A steel cylinder, 520 mm outside diameter with a 5 mm wall, stands on end round a centrifuge's rotor to catch it if it bursts. Four of these feet tie the cylinder to the machine's floor.

Each foot is welded to the cylinder's outside and lies flat on the floor, a 3 mm steel tray. Two M10 × 16 screws come up through the tray. They sit 280 mm from the cylinder's axis and 36 mm apart, square to the radius. Nobody can reach above the foot with a spanner once the cabinet is built.

Until the burst test gives a real figure, take 5 kN sideways on each foot: the rotor's 33 kJ spent over one turn, shared by four. It lives indoors, with occasional damp. We need 12,000 a year.

The screws come from below and nobody can hold a nut, so the foot itself must be the nut. It is cut by laser from 10 mm mild steel plate, which welds readily to the cylinder, and tapped M10 in two places. Ten millimetres gives a thread as long as the screw's diameter. An M10 × 16 screw leaves 13 mm above the tray, so it fills that thread.

At 5 kN sideways, each screw takes 2.5 kN over 58 mm², or 43 MPa.

The inner edge is cut to a 260 mm radius and lies against the cylinder along its whole 66 mm width, so the weld has no gap to bridge. The plate is 35 mm deep in the middle, which keeps 10 mm of steel between each thread and the nearest free edge, and 15 mm toward the weld. The two outer corners are rounded to 8 mm. Zinc goes on after welding.

The model, in CadQuery:

```python
"""Guard foot. The origin is midway between the two screws, on the foot's underside; x points away from the cylinder's axis, which stands at x = -280."""

import cadquery as cq

GUARD_R = 255
GUARD_T = 5
GUARD_FOOT_R = 280
GUARD_FOOT_T = 10
GUARD_SCREW_PITCH = 36

guard = (
    cq.Workplane("XY")
    .moveTo(-GUARD_FOOT_R, 0)
    .circle(GUARD_R + GUARD_T)
    .extrude(GUARD_FOOT_T)
)

foot = (
    cq.Workplane("XY")
    .polyline([(-30, -33), (15, -33), (15, 33), (-30, 33)])
    .close()
    .extrude(GUARD_FOOT_T)
    .edges("|Z and >X")
    .fillet(8)
    .cut(guard)
    .faces(">Z")
    .workplane(origin=(0, 0, GUARD_FOOT_T))
    .rarray(1, GUARD_SCREW_PITCH, 1, 2)
    .hole(10)
)

result = foot
```
